A handheld pH meter needs six keys that work with wet or gloved fingers, at no more than 4 N each, and keep rain out of their openings (IP65, 0 to 40 °C). Heights are from the circuit board's face, positions from the middle of the group, seen from the front.

Key centres lie 11.5 mm left and right, in three rows 10.5 mm apart. The shell's openings are 16.4 × 9 mm with 2.8 mm corners; its inner face is at 4.5 mm and its outer face at 6.7 mm. A rib inside the shell ends at 1.8 mm, 1.3 mm wide, along a 44 × 34.6 mm rectangle.

Under each key is a 1 N switch. Its 2 mm button stands at 1.5 mm and closes after 0.25 mm, level with a fixed ring 3.7 mm across. The board has one 1 mm air hole, 5.5 mm right and 8.8 mm down. Room on the board is 48.6 × 41 mm. Build rate: 20,000 a year.

One silicone mat can be six keys, their springs and their seal at once. It is compression moulded in a soft 30 Shore A grade.

The seal is a tapered lip round the edge, under the shell's rib. Mat and lip are 2.4 mm high together and are squeezed to 1.8 mm, or 25%.

Each key is 15.8 × 8.4 mm, 0.3 mm clear of its opening all round, and stands 2.1 mm proud of the shell. It hangs on a 0.4 mm web sloping at 45°, which buckles under the finger and lifts the key again. I expect about 3 N including the switch, to be tested.

A plunger under the key travels 0.55 mm to the button, then 0.25 mm to close it. It is 2.2 mm across, hardly wider than the button, so that little of the push is lost on the switch's fixed ring.

A pressed key must push air out, but only one key has a hole behind it. Channels 2 mm wide and 0.4 mm deep in the underside link all six rooms to it.

The model, in CadQuery:

```python
"""Keymat."""

import math
import cadquery as cq

KEY_SIZE = (15.8, 8.4, 2.5)
KEY_X = 11.5
KEY_PITCH = 10.5
KEY_TOP = 0.7
KEYS = [(s * KEY_X, k * KEY_PITCH) for k in (1, 0, -1) for s in (-1, 1)]
MAT_SIZE = (47, 37.6)
MAT_T = 1.2
MAT_LIP_IN = 1.5
MAT_LIP_H = 1.2
KEY_TRAVEL, PLUNGER_D = 0.8, 2.2  # the soft plunger is hardly wider than the button that it presses
WEB_T, WEB_H = 0.4, 1  # at 45 degrees; in 30 Shore A, web and switch together take under 3 N
SWITCH_H = 1.5
SWITCH_TRAVEL = 0.25
BOARD_Y = 9.5


def rounded(size, grow=0, z=0):
    """A rounded rectangle of a key's width, height and corner radius, grown all round."""
    width, height, radius = size
    sketch = cq.Sketch().rect(width + 2 * grow, height + 2 * grow).vertices().fillet(radius + grow)
    return sketch.moved(cq.Location(cq.Vector(0, 0, z)))


def mat_ring(size, width, taper):
    """A keymat's sealing lip, a band that narrows upwards."""
    middle = (size[0] - 2 * MAT_LIP_IN, size[1] - 2 * MAT_LIP_IN, 2.4)
    lean = MAT_LIP_H * math.tan(math.radians(taper))
    outer = (
        cq.Workplane("XY", origin=(0, 0, MAT_T))
        .placeSketch(rounded(middle, width / 2))
        .extrude(MAT_LIP_H, taper=taper)
    )
    # the opening is widest at the top, so it is drawn there and extruded down
    inner = (
        cq.Workplane("XY", origin=(0, 0, MAT_T + MAT_LIP_H))
        .workplane(invert=True)
        .placeSketch(rounded(middle, lean - width / 2))
        .extrude(MAT_LIP_H, taper=taper)
    )
    return outer.cut(inner)


size = MAT_SIZE
key = KEY_SIZE
places = KEYS

shoulder, height, web = MAT_T + WEB_H, BOARD_Y - KEY_TOP, WEB_T * math.sqrt(2)
one = (
    cq.Workplane("XY")
    .placeSketch(rounded(key, WEB_H, MAT_T), rounded(key, 0, shoulder))
    .loft()
    .union(
        cq.Workplane("XY", origin=(0, 0, shoulder))
        .placeSketch(rounded(key))
        .extrude(height - shoulder)
    )
    .faces(">Z")
    .edges()
    .fillet(0.8)
)
hollow = (
    cq.Workplane("XY")
    .placeSketch(
        rounded(key, WEB_H - web, 0),
        rounded(key, WEB_H - web, MAT_T),
        rounded(key, -web, shoulder),
    )
    .loft(ruled=True)
    .cut(
        cq.Workplane("XY", origin=(0, 0, SWITCH_H - SWITCH_TRAVEL + KEY_TRAVEL))
        .circle(PLUNGER_D / 2)
        .extrude(shoulder)
    )
)

mat = (
    cq.Workplane("XY")
    .placeSketch(rounded((*size, 3.5)))
    .extrude(MAT_T)
    .union(mat_ring(size, 1.2, 14))
)
for x, y in places:
    mat = mat.union(one.translate((x, y, 0)))
for x, y in places:
    mat = mat.cut(hollow.translate((x, y, 0)))
for x, y in places[1:]:  # air channels from key to key
    top = y == places[0][1]
    channel = cq.Workplane("XY").box(
        2 * KEY_X - key[0] if top else 2, 2, 0.4, centered=(True, True, False)
    )
    mat = mat.cut(channel.translate((0, y, 0) if top else (x, y + KEY_PITCH / 2, 0)))

result = mat
```
